This is the tread of a prosthetic right foot that is worn without a shoe, indoors, by a person of up to 85 kg. It is bonded to foam cushions above it.

Take the point under the ankle as origin, X toward the heel and Y outward, in millimetres. The foot's outline is a band round four circles: (42,0) radius 36; (−128,−1) radius 38; (−166,3) radius 27; (−167,−11) radius 22. Between heel and ball its sides are slightly hollow, with radii of 2,500 outside and 900 inside. The cushions' underside is flat from the heel to X−135, and from there it rises toward the toe on a 330 mm radius.

Two M8 foot bolts are tightened from below with a 5 mm hexagon key, at (−12.4,7.0) and (9.3,10.8). This must be possible with the tread in place. Up to 4 mm of thickness is available. Five a year.

Grip on smooth floors and quiet steps call for rubber. The sole is cut from 3 mm soling sheet to the foot's full outline, 271 mm long and 76 mm wide, so that no edge of foam touches the ground.

One even thickness all over means that it can be made from flat sheet. Only the toe is curved, and it needs neither heat nor a form: vulcanised rubber would not keep a shape given to it hot, but 3 mm sheet bends cold round the cushion, with under 0.5% strain, and the bond holds it there. Its radius is 330 mm on top, to match the cushion, and 333 mm below. At the tip the tread then lies about 5 mm above the floor, and the foot rolls over it at the end of a step.

Two 7 mm holes lie under the foot bolts. A 5 mm key is 5.8 mm over its corners, so it passes, and the foot can come off without peeling the sole away. The holes are much smaller than the bolt heads, so little of the tread is lost. But the heads stay behind the tread, with only 2.5 mm of room above it. So the bolts are slackened in turn, by no more than two turns at a time, and the foot is drawn down after them: one bolt undone alone would push the sole off its bond. When the foot goes back on, both bolts are started and then tightened in turn, again by no more than two turns at a time: a bolt left behind would be forced down onto the tread.

CAD program (FreeCAD, mm):

```python
"""Sole."""

import math
import FreeCAD as App
import Part
from FreeCAD import Vector


def polar(radius, angle, about=(0, 0)):
    return about[0] + radius * math.cos(math.radians(angle)), about[1] + radius * math.sin(math.radians(angle))


def waist(a, b, radius):
    """The hollow arc that blends lobe a into lobe b; a lobe is (x, y, radius)."""
    ra, rb, span = a[2] + radius, b[2] + radius, math.dist(a[:2], b[:2])
    turn = math.atan2(b[1] - a[1], b[0] - a[0]) - math.acos((ra ** 2 + span ** 2 - rb ** 2) / (2 * ra * span))
    return *polar(ra, math.degrees(turn), a), -radius


def tangents(lobes):
    """The ways at which a band, laid anticlockwise round the lobes, leaves each of them; a negative radius is a hollow."""
    return [math.degrees(math.atan2(b[1] - a[1], b[0] - a[0]) - math.acos(round((a[2] - b[2]) / math.dist(a[:2], b[:2]), 12))) for a, b in zip(lobes, lobes[1:] + lobes[:1])]


TOE_OUT = 10
BRACKET_MIDDLE = -1
FOOT_TOP = 17
SOLE_THICK = 3
FOOT_MIDDLE = BRACKET_MIDDLE
FOOT_BOLTS = [(-11, -10), (11, -10)]  # distance behind the ankle axis, and toward the other leg on the same scale as FOOT_MIDDLE, before the foot is turned out by TOE_OUT
FOOT_HOLES = [App.Rotation(Vector(0, 0, 1), TOE_OUT).multVec(Vector(x, FOOT_MIDDLE - z, 0)) for x, z in FOOT_BOLTS]
_heel, _ball = (42, 0, 36), (-128, -1, 38)
FOOT = [_heel, waist(_heel, _ball, 2500), _ball, (-166, 3, 27), (-167, -11, 22), _ball, waist(_ball, _heel, 900)]
ROCKER_X = -135
ROCKER = 330
BOLT_KEY = 7


def outline(lobes):
    """The face inside a band laid anticlockwise round the lobes."""
    ways, edges = tangents(lobes), []
    for k, (lobe, following) in enumerate(zip(lobes, lobes[1:] + lobes[:1])):
        turn = (ways[k] - ways[k - 1]) % 360 - 360 * (lobe[2] < 0)
        edges.append(Part.Arc(*[Vector(*polar(lobe[2], ways[k - 1] + turn * f, lobe), 0) for f in (0, 0.5, 1)]).toShape())
        ends = [Vector(*polar(c[2], ways[k], c), 0) for c in (lobe, following)]
        if ends[0].distanceToPoint(ends[1]) > 0.001:
            edges.append(Part.LineSegment(*ends).toShape())
    return Part.Face(Part.Wire(edges))


def rocker(z):
    """Side view of the curve, from the toe back to ROCKER_X, of a surface that lies at z and turns up toward the toe."""
    radius, centre = ROCKER + SOLE_THICK - z, (ROCKER_X, ROCKER + SOLE_THICK)
    points = [polar(radius, angle, centre) for angle in (255, 262.5, 270)]
    return [Vector(x, -50, height) for x, height in points]


top, bottom = rocker(SOLE_THICK), rocker(0)
side = Part.Wire([
    Part.Arc(*top).toShape(),
    Part.LineSegment(top[2], Vector(100, -50, SOLE_THICK)).toShape(),
    Part.LineSegment(Vector(100, -50, SOLE_THICK), Vector(100, -50, 0)).toShape(),
    Part.LineSegment(Vector(100, -50, 0), bottom[2]).toShape(),
    Part.Arc(*reversed(bottom)).toShape(),
    Part.LineSegment(bottom[0], top[0]).toShape(),
])
sheet = Part.Face(side).extrude(Vector(0, 100, 0))

foot = outline(FOOT).translated(Vector(0, 0, -1)).extrude(Vector(0, 0, FOOT_TOP + 1))
sole = foot.common(sheet)
for p in FOOT_HOLES:
    sole = sole.cut(Part.makeCylinder(BOLT_KEY / 2, SOLE_THICK + 2, Vector(p.x, p.y, -1)))

result = sole
Part.show(result)
```
